- A sensor head on a drone turns to and fro on a fixed base. This part ends its turn at 185° each way, which a single fixed stop can't do.
- Datum: the turning axis, with the top of the base's rim as z = 0.
- Base: round rim, bore radius 10.4, outside radius 11.5. A notch in the rim, 1.2 deep, spans 29° to each side of +y.
- Head: flat underside at z = 2.55. Its lug hangs down to z = 1.2, between radii 9.4 and 10.3, and is 16° wide. It points to −y when the head looks forward.
- Gears turn inside a radius of 9.1.
- The head, about 12 g, may rest on the part as it turns.
- Most torque against the stop: 25 mN·m, at each start far less.
- Dry, no service; 60,000 a year.

A loose ring that the head drags along gives the extra travel. The lug turns alone until it meets a dog on the ring, then pushes the ring until a second dog meets the end of the base's notch.

With both dogs w degrees wide, the travel is (180 − 8 − w/2) + (29 − w/2) = 201 − w. For 185° the dogs must be 16° wide. The ring itself then swings 21° each way. One block forms both dogs, so the push goes straight through it.

The ring is acetal, which slides dry on the plastic base and head. A skirt of radius 10.25 centres it in the rim's bore, and a flange rides on the rim. An outer wall rises to z = 2.4, 0.15 mm under the head. Inside that wall a step at z = 1 lies 0.2 mm under the lug as drawn. But when the head rests on the wall, the lug reaches 1.35 mm down into a depth of 1.4 mm, and only 0.05 mm is left. Moulding tolerances can use that up, so the step must go down to z = 0.8 before the mould is cut, which leaves 0.25 mm. The worst push is 25 / 9.85 = 2.5 N, which is little for a dog almost 3 mm wide. It is moulded, parted at the face that rides on the rim.

The part in CadQuery (millimetres):

```python
"""Stop ring. The top of the base's rim lies at z = 81 here (BASE_TOP), and the head's underside at NECK_Z. The head runs on the ring. The ring's upper dog is taken along by the head's lug until the lower one meets the base: 185 degrees each way."""

import math
import cadquery as cq

BASE_R = 11.6
BASE_TOP = 81
DOG = 16
NECK_Z = 83.55


def sector(inner, outer, half, start, end):
    """Part of a ring, so many degrees to each side of +y."""
    at = lambda radius, angle: (radius * math.sin(math.radians(angle)), radius * math.cos(math.radians(angle)))
    return (
        cq.Workplane("XY", origin=(0, 0, start))
        .moveTo(*at(inner, -half))
        .threePointArc(at(inner, 0), at(inner, half))
        .lineTo(*at(outer, half))
        .threePointArc(at(outer, 0), at(outer, -half))
        .close()
        .extrude(end - start)
    )


inner, step, outer, top = 9.3, 10.5, BASE_R - 0.1, NECK_Z - 0.15
ring = (
    cq.Workplane("XZ")
    .polyline([(inner, BASE_TOP - 1), (step - 0.25, BASE_TOP - 1), (step - 0.25, BASE_TOP + 0.05), (outer, BASE_TOP + 0.05),
               (outer, top), (step, top), (step, BASE_TOP + 1), (inner, BASE_TOP + 1)])
    .close()
    .revolve(360, (0, 0, 0), (0, 1, 0))
)

result = ring.union(sector(inner, outer, DOG / 2, BASE_TOP - 1, top))
```
